Right outer wall of an oven body 985 mm deep and 512 mm high. Datum: front lower corner; positions are (y back, z up).
- Front and rear panels, 1 mm, cover its edges. The rear one has 4.2 mm tapping screws 11 mm in from this wall's outer face, at z 60, 260, 460.
- Floor tray inside, with a 20 mm upstand; top sheet 1 mm below the top.
- Belt tunnel: 540 x 167, centre (384, 233.5).
- M6 screws into weld nuts with 8 mm spigots: gate (146, 371), (622, 371); conveyor stop (631, 132); control box y 735 and 940, z 30 and 494.
- Heater access: 166 x 72 at (855, 85) and (855, 382); cover screws, 4.2 mm tapping, y 795 and 915, z 130 and 427.
- 30 mm grommets: y 790, 830, 880, z 295.
- Earth stud passes at (900, 255), 20 mm hole.
- About 60 °C, wiped clean. 300 a year.

Nearly everything on this side of the oven is located by this wall, so all its openings are cut in one laser program from one sheet of 1 mm stainless 304. The brake then folds the edges.

One millimetre of sheet holds a single turn of M6 thread. The seven M6 points are therefore 8 mm holes for weld nuts. The light covers use tapping screws in 3.2 mm pilots.

The front and rear edges turn in 20 mm, which gives the front panel a welding face and puts the rear screws near the middle of their flange. These flanges start at z 21, just above the floor tray's upstand. The top edge turns in 13 mm, and the top sheet is welded under it.

The part in OpenSCAD (millimetres):

```openscad
// Exit panel. y and z run from the brief's datum; x = 0 is the middle of the oven's
// 885 mm length, so this wall's outer face lies at x = 442.5.

$fn = 96;

SKIN = 1;
LAP = 20; // flange for welds and tapping screws
PILOT = 3.2;
NUT_HOLE = 8;
LENGTH = 885;
DEPTH = 985;
HEIGHT = 512;
RIM = 13;
X = LENGTH / 2;
TUNNEL_Y = 384;
TUNNEL_W = 540;
SILL = 150;
TUNNEL_H = 167;
GATE_SCREW_Y = 238;
GATE_SCREW_Z = 371;
MID = SILL + TUNNEL_H / 2;
HEATER_PITCH = 60;
BANK_Y = 855;
BANK_Z = [85, 382];
BANK_WINDOW = [166, 72];
PROBE_Y = [790, 830];
PROBE_Z = 295;
LEADS_Y = 880;
GROMMET_D = 30;
STOP_Y = 247;
STOP_DROP = 18;
BOND_AT = [900, 255];
BOND_HOLE = 20;
BEND = 2 * SKIN; // outside radius
EPS = 0.01;

function about(middle, size) = [middle - size / 2, middle + size / 2];

GATE_SCREWS = [for (y = about(TUNNEL_Y, 2 * GATE_SCREW_Y)) [y, GATE_SCREW_Z]];
BOX_BOLTS = [for (y = [735, 940], z = [30, HEIGHT - 18]) [y, z]];
STOP_BOLT = [TUNNEL_Y + STOP_Y, SILL - STOP_DROP];
REAR_SCREWS = [for (z = [60, 260, 460]) [X - 11, z]];
BANK_SCREWS = [for (x = about(0, 2 * HEATER_PITCH)) [x, BANK_WINDOW[1] / 2 + 9]];
BANK_PILOTS = [for (z = BANK_Z, s = BANK_SCREWS) [BANK_Y + s[0], z + s[1]]];
GROMMETS = [for (y = concat(PROBE_Y, [LEADS_Y])) [y, PROBE_Z]];

// A bend and its flange, with the outside of the flange at `edge`; inward is 1 or -1 along y.
// The bend runs EPS into the wall.
module flange(edge, inward, height, length) {
    centre_x = X - BEND;
    centre_y = edge + inward * BEND;
    step = 360 / $fn;
    linear_extrude(length)
        polygon(concat(
            [[X, centre_y + inward * EPS]],
            [for (a = [0 : step : 90])
                [centre_x + BEND * cos(a), centre_y - inward * BEND * sin(a)]],
            [[X - height, edge], [X - height, edge + inward * SKIN]],
            [for (a = [90 : -step : 0])
                [centre_x + SKIN * cos(a), centre_y - inward * SKIN * sin(a)]],
            [[X - SKIN, centre_y + inward * EPS]]
        ));
}

module holes(points, d) {
    for (p = points) translate(p) circle(d = d);
}

front = SKIN;
back = DEPTH - SKIN;
width = back - front - 2 * BEND;
lap_from = LAP + 1;
lap_to = HEIGHT - 4 * SKIN;

// Where a corner has to hold air, crumbs or wool it is welded shut; it is drawn open, as it leaves the brake
module panel() {
    translate([X - SKIN, front + BEND, 0]) cube([SKIN, width, HEIGHT - BEND]);
    translate([0, back - BEND, 0]) rotate([90, 0, 0]) flange(HEIGHT, -1, RIM, width);
    translate([0, 0, lap_from]) {
        flange(front, 1, LAP, lap_to - lap_from);
        flange(back, -1, LAP, lap_to - lap_from);
    }
}

// Openings in the wall, drawn in y and z
module wall_openings() {
    translate([TUNNEL_Y, MID]) square([TUNNEL_W, TUNNEL_H], center = true);
    // weld nuts for the gate, control box and conveyor stop
    holes(concat(GATE_SCREWS, BOX_BOLTS, [STOP_BOLT]), NUT_HOLE);
    // ways into the control box
    holes(GROMMETS, GROMMET_D);
    holes([BOND_AT], BOND_HOLE);
    for (z = BANK_Z) translate([BANK_Y, z]) square(BANK_WINDOW, center = true);
    holes(BANK_PILOTS, PILOT);
}

difference() {
    panel();

    translate([X - SKIN - EPS, 0, 0])
        rotate([90, 0, 90])
            linear_extrude(SKIN + 2 * EPS) wall_openings();

    translate([0, back + EPS, 0])
        rotate([90, 0, 0])
            linear_extrude(SKIN + 2 * EPS) holes(REAR_SCREWS, PILOT);
}
```
